Two gear motors in each tape drive need the same worm, 40,000 a year in all. Measure along the shaft from the motor's front face.

The shaft is 3 mm across and ends at 10 mm; a flat, 1 mm off its axis, starts at 1 mm. Screw heads beside the shaft reach 3.05 mm. The mating spur gears have module 0.6 and 20° teeth, and their middles lie at 13 mm. One is sintered steel with 18 teeth, 9.0 mm from the worm's axis; the other is acetal with 48 teeth, 18.0 mm away. On one motor, a fixed cross pin has its near face at 16.45 mm and may take the worm's thrust. Keep within 4.7 mm of the axis.

The motor gives 15 N mm at 200 rpm. A hand can push back through the gear with 40 N, and the worm must not turn. With the power off, a technician must be able to turn it by finger. It runs in grease.

The centre distances leave a 7.2 mm pitch circle. A single start has a lead of 1.885 mm and a lead angle of 4.8°, so the worm holds against the gear as long as greased friction stays above about 0.08. I turn it from C360 brass, which cuts freely and runs well against both gears.

The thread is 8.4 mm outside and centred on the gears' middles. The worm ends at 16.4 mm, 0.05 mm from the cross pin, so a push lands on the pin and not in the motor.

A 7.6 mm hub starts at 3.4 mm, clear of the screw heads. It is knurled for the finger and takes an M2 set screw onto the shaft's flat. Between hub and thread is a neck 5.4 mm across and 2.2 mm long. It lies below the thread's root and is longer than one lead, so the threading tool can run out there.

CAD program (CadQuery, mm):

```python
"""Worm. z = 0 is the motor's face. Its hub is drawn plain but gets a knurl, so that a finger turns it when the power has failed."""

import math
import cadquery as cq

MODULE, BACKLASH, WORM_D, WORM_L, WORM_START, MESH = 0.6, 0.1, 7.2, 13, 3.4, 13
LEAD = math.pi * MODULE
WORM_BORE = 3.02
WORM_HUB = (7.6, 4)
WORM_NECK = (5.4, 2.2)
WORM_GROOVE = 2.25 * MODULE, LEAD / 2 + 1.5 * BACKLASH - 2.5 * MODULE * math.tan(math.radians(20))  # depth, width at the root


def turned(*profile):
    """A solid of revolution from its (radius, z) corners."""
    return cq.Workplane("XZ").polyline(profile).close().revolve(360, (0, 0, 0), (0, 1, 0))


(depth, width), r, end = WORM_GROOVE, WORM_D / 2 + MODULE, WORM_START + WORM_L
mouth = width / 2 + (depth + 0.1) * math.tan(math.radians(20))
turns = cq.Wire.makeHelix(LEAD, 6 * LEAD, r)
groove = (
    cq.Workplane("XZ")
    .polyline([(r - depth, -width / 2), (r + 0.1, -mouth), (r + 0.1, mouth), (r - depth, width / 2)])
    .close()
    .sweep(turns, isFrenet=True)
    .translate((0, 0, MESH - 3 * LEAD))
)

(hub_d, hub_l), (neck_d, neck_l) = WORM_HUB, WORM_NECK
neck, start = WORM_START + hub_l, WORM_START + hub_l + neck_l
worm = turned((0, start), (r - 1, start), (r, start + 1), (r, end - 1), (r - 1, end), (0, end))
worm = worm.cut(groove)
worm = worm.union(
    turned((0, WORM_START), (hub_d / 2, WORM_START), (hub_d / 2, neck), (neck_d / 2, neck), (neck_d / 2, start), (0, start))
)
worm = worm.cut(cq.Workplane("XY", origin=(0, 0, WORM_START)).circle(WORM_BORE / 2).extrude(WORM_L))
worm = worm.cut(cq.Workplane("YZ", origin=(0, 0, WORM_START + hub_l / 2)).circle(1).extrude(-hub_d))  # set screw

result = worm
```
